Design the lower half of a slide-in battery pack for a toy quadcopter, 200,000 a year. Datum: floor under the rotors' middle, nose −y, mm.

- Cell: 20 x 35 x 8, taped in, with a 0.8 protection board before its front end.
- Lid: closes the top at z 13.2, for good.
- Bay: 23.2 wide, floor z 3.5, open at the tail, y 36.9. Two ribs at x ±9.5 stop the pack at y −15.8.
- Belly: 1.0 thick, thinned by the bay's draft to 0.87 at the window's rear edge. Its window spans x ±6.3, y 27.9 to 34.5; a notch 7.8 wide runs from there to the tail.
- Socket: section 5.4 x 3.2 with two bevelled lower corners, contacts at z 11.55. It stands 3 out of the front, with a flange 7.4 wide and 0.9 thick inside, and takes the plug's push.

The pack weighs 16 g and must stay in during a crash, yet come out with finger and thumb. Keep 1 mm off the ground.

The belly's window invites a latch from the pack's own floor, so tray and latch are one ABS moulding, drawn straight up and down. Walls are 1.1 mm, and the tray is 22.8 mm wide, 0.2 mm clear a side.

Slits free a tongue 12 mm wide, rooted at y 23. Two barbs, 1.0 mm deep, drop into the window and bear on the belly each side of the notch. With the pack down on the bay's floor, lifting them 0.9 mm at 11.2 mm from the root strains the tongue by 1.5 x 1.1 x 0.9/11.2² = 1.2%, and takes 5 to 6 N. Repeated use is to be tested. Three thumb ribs pass through the notch to z 1.4, to lift the tongue and draw the pack.

A notch in the front wall takes the socket one way up only. A partition behind its flange takes the plug's push and keeps it off the cell. Free on the floor, a partition is too limp: a push of 10 N at the contacts, 6.85 mm up, bends it by 10 x 6.85³/(3 x 2200 x 1.1) = 0.4 mm, but the protection board is only 0.2 mm behind it. So two ribs 1 mm thick, at x ±3 and from the floor to z 9.7, join the partition to the front wall under the flange. The 1.85 mm from their tops to the contacts bends by 10 x 1.85³/(3 x 2200 x 0.9) = 0.01 mm, which leaves nearly all of the 0.2 mm for the give of the floor and front wall. Two ribs back the cell's other end.

The model, in CadQuery:

```python
"""Battery tray."""

import math
import cadquery as cq

WALL = 1.0
CASE_WALL = 1.1
RIB_DRAFT = 0.5
BELLY_Z = 2.5
FLOOR_Z = BELLY_Z + WALL
TAIL_Y = 36.9
PLAY = 0.1
CELL_SIZE, CELL_Y = (20, 35, 8), -11.5
PACK_HALF, PACK_FRONT, PACK_TAIL, PACK_Z, TRAY_TOP, PACK_CHAMFER = 11.4, -15.8, TAIL_Y + 3.5, FLOOR_Z + PLAY, 13.2, 0.6
LATCH_Y, LATCH_WIDTH, LATCH_SLIT = (23, 38.4), 12, 0.8  # root and tip
BARB_X = (4.1, 5.6)
BARB_Y = 34.2
BARB_RAMP = 3.6
LATCH_BARB = 1.0
THUMB_RIB_Y = (32, 34.5, 37)
THUMB_WIDTH = 7
THUMB_Z = 1.4
SOCKET_SIZE = (5.4, 3.2)
SOCKET_KEY = 0.9
SOCKET_FLANGE = 1
CONTACT_Z = TRAY_TOP - SOCKET_SIZE[1] / 2 - 0.05


def both_sides(half):
    """The whole outline of a half plan."""
    return [*half, *[(-x, y) for x, y in reversed(half)]]


def rib(x0, x1, y0, y1, tip, root):
    """A rib of that plan at its tip, which thickens toward its root."""
    spread = 2 * abs(root - tip) * math.tan(math.radians(RIB_DRAFT))
    return (
        cq.Workplane("XY", origin=((x0 + x1) / 2, (y0 + y1) / 2, root))
        .rect(x1 - x0 + spread, y1 - y0 + spread)
        .extrude(tip - root, taper=RIB_DRAFT)
    )


def pair(shape):
    """A feature of one side, and its mirror image."""
    return shape.mirror("YZ", union=True)


def pack_outline(radius, inset=0.0):
    """The pack's plan, inset and with rounded corners."""
    nip = inset * math.tan(math.radians(22.5))  # at the ends of the 45 degree corners
    points = both_sides([
        (PACK_HALF - inset, PACK_FRONT + inset),
        (PACK_HALF - inset, TAIL_Y - nip),
        (PACK_HALF - (PACK_TAIL - TAIL_Y) - nip, PACK_TAIL - inset),
    ])
    return cq.Sketch().polygon([*points, points[0]]).vertices().fillet(radius)


def socket_outline(grow=0.0):
    """The connector's keyed section, about the line of its contacts."""
    half, high = (size / 2 + grow for size in SOCKET_SIZE)
    key = SOCKET_KEY + grow * 0.6
    return both_sides([(half - key, -high), (half, key - high), (half, high)])


def tray_room():
    """The tub, and a notch in its front wall that takes the socket one way up only."""
    tub = (
        cq.Workplane("XY", origin=(0, 0, TRAY_TOP))
        .placeSketch(pack_outline(0.4, CASE_WALL))
        .extrude(PACK_Z + CASE_WALL - TRAY_TOP, taper=RIB_DRAFT)
    )
    notch = (
        cq.Workplane("XZ", origin=(0, PACK_FRONT - 1, CONTACT_Z))
        .polyline(socket_outline(PLAY))
        .close()
        .extrude(-(CASE_WALL + 1.5))
    )
    return tub.union(notch)


(root, tip), half, cell_end, bed = LATCH_Y, LATCH_WIDTH / 2, CELL_Y + CELL_SIZE[1] + 0.5, PACK_Z + CASE_WALL / 2
partition = PACK_FRONT + CASE_WALL + SOCKET_FLANGE + PLAY

tray = (
    cq.Workplane("XY", origin=(0, 0, TRAY_TOP))
    .placeSketch(pack_outline(1.4))
    .extrude(PACK_Z - TRAY_TOP, taper=RIB_DRAFT)
    .faces("<Z")
    .edges()
    .chamfer(PACK_CHAMFER)
    .cut(tray_room())
)

# the latch is a tongue of the floor
slit = (
    cq.Workplane("XY", origin=(0, 0, PACK_Z))
    .polyline(both_sides([(half, tip), (half, root), (half + LATCH_SLIT, root), (half + LATCH_SLIT, tip + LATCH_SLIT)]))
    .close()
    .extrude(CASE_WALL)
)
tray = tray.cut(slit)

barb = (
    cq.Workplane("YZ", origin=(BARB_X[0], 0, 0))
    .polyline([(BARB_Y - BARB_RAMP, PACK_Z), (BARB_Y - 0.7, PACK_Z - LATCH_BARB), (BARB_Y, PACK_Z - LATCH_BARB), (BARB_Y, PACK_Z)])
    .close()
    .extrude(BARB_X[1] - BARB_X[0])
)
tray = tray.union(pair(barb))

for y in THUMB_RIB_Y:  # they stand proud of the belly: the thumb lifts the latch and draws the pack by them
    ridge = rib(-THUMB_WIDTH / 2, THUMB_WIDTH / 2, y - 0.55, y + 0.55, THUMB_Z, PACK_Z)
    tray = tray.union(ridge.faces("<Z").edges().fillet(0.3))

# backs the socket, and parts it from the cell
tray = tray.union(rib(-SOCKET_SIZE[0] / 2 - 1, SOCKET_SIZE[0] / 2 + 1, partition, partition + CASE_WALL, TRAY_TOP - 0.3, bed))
# tie it to the front wall, under the socket's flange
tray = tray.union(pair(rib(3 - WALL / 2, 3 + WALL / 2, PACK_FRONT + CASE_WALL / 2, partition + CASE_WALL / 2, CONTACT_Z - SOCKET_SIZE[1] / 2 - 0.25, bed)))
# backs the cell
tray = tray.union(pair(rib(half + LATCH_SLIT + 0.2, PACK_HALF - 0.6, cell_end, cell_end + CASE_WALL, PACK_Z + 5, bed)))

result = tray
```
